Our tape winder's rotor is to be in balance when its tape roll is half used. That takes about 6.5 kg mm on the side opposite the roll, and this part supplies it.

It stands on the flat front of an arm, 78 mm from the rotor's axis. The arm is 5 mm thick, with a countersunk hole for an M5 screw that comes from behind. Its round end lies 11.5 mm beyond the hole, and the weight should not overhang it. The harness jaws end 38 mm in front of the arm; stay behind them.

At 500 rpm the rotor turns at 52.4 rad/s, so the part pulls outward with 0.0065 × 52.4² = 18 N. It must not work loose, and a fitter needs a way to hold it while the screw is tightened. Hands pass close to it. The air carries lint and tape glue. Quantity: 200 a year.

At 78 mm from the axis the balance needs 6.5/0.078 = 83 g. A cylinder 22 mm across stays on the arm, and in steel it is 29 mm long. In aluminium it would have to be about 82 mm long and would stand far in front of the jaws.

Stainless 303 turns freely and needs no coating. The weight is turned from bar, with 0.8 mm chamfers at both ends because hands pass close by.

The foot has a blind M5 thread, 13 mm deep. A 16 mm screw through the 5 mm arm engages 11 mm of it, ample for 18 N. Engagement alone does not keep the screw from working loose as the rotor starts and stops, so it goes in with medium-strength threadlocker.

A smooth round part would spin while its screw is tightened. A 4 mm hole in the side therefore takes a tommy bar, which holds it. The front face has no hole for a pin spanner: such a spanner has two pins and needs two holes, and in a single one it would only swing about its pin.

CAD program (FreeCAD, mm):

```python
"""Counterweight. It balances the rotor with a roll that is half used."""

import math
import FreeCAD as App
import Part
from FreeCAD import Vector


def polar(r, angle):
    return r * math.cos(math.radians(angle)), r * math.sin(math.radians(angle))


PITCH = {2.5: 0.45, 3: 0.5, 4: 0.7, 5: 0.8, 6: 1}
WEIGHT_D = 22
WEIGHT_L = 29
WEIGHT_EDGE = 0.8
TOMMY_D, TOMMY_ANGLE, TOMMY_Z = 4, 150, 21
WEIGHT_THREAD, TOMMY_DEPTH = 13, 8
FLIP = App.Placement(Vector(0, 0, 0), App.Rotation(Vector(1, 0, 0), 180))
OUTWARD = App.Rotation(Vector(0, 1, 0), 90)


def drill(shape, places, d, depth):
    """Holes that run from each place down its -Z."""
    for place in places:
        hole = Part.makeCylinder(d / 2, depth, Vector(0, 0, -depth))
        shape = shape.cut(hole.transformed(place.toMatrix()))
    return shape


def tap_blind(shape, places, d, depth):
    shape = drill(shape, places, d, depth)
    return drill(shape, places, d - PITCH[d], depth + 2 * PITCH[d])


weight = Part.makeCylinder(WEIGHT_D / 2, WEIGHT_L)
rims = [e for e in weight.Edges if isinstance(e.Curve, Part.Circle)]
weight = weight.makeChamfer(WEIGHT_EDGE, rims)

weight = tap_blind(weight, [FLIP], 5, WEIGHT_THREAD)

tommy = App.Placement(
    Vector(*polar(WEIGHT_D / 2, TOMMY_ANGLE), TOMMY_Z),
    App.Rotation(Vector(0, 0, 1), TOMMY_ANGLE) * OUTWARD,
)
weight = drill(weight, [tommy], TOMMY_D, TOMMY_DEPTH)  # for a tommy bar

result = weight
Part.show(result)
```
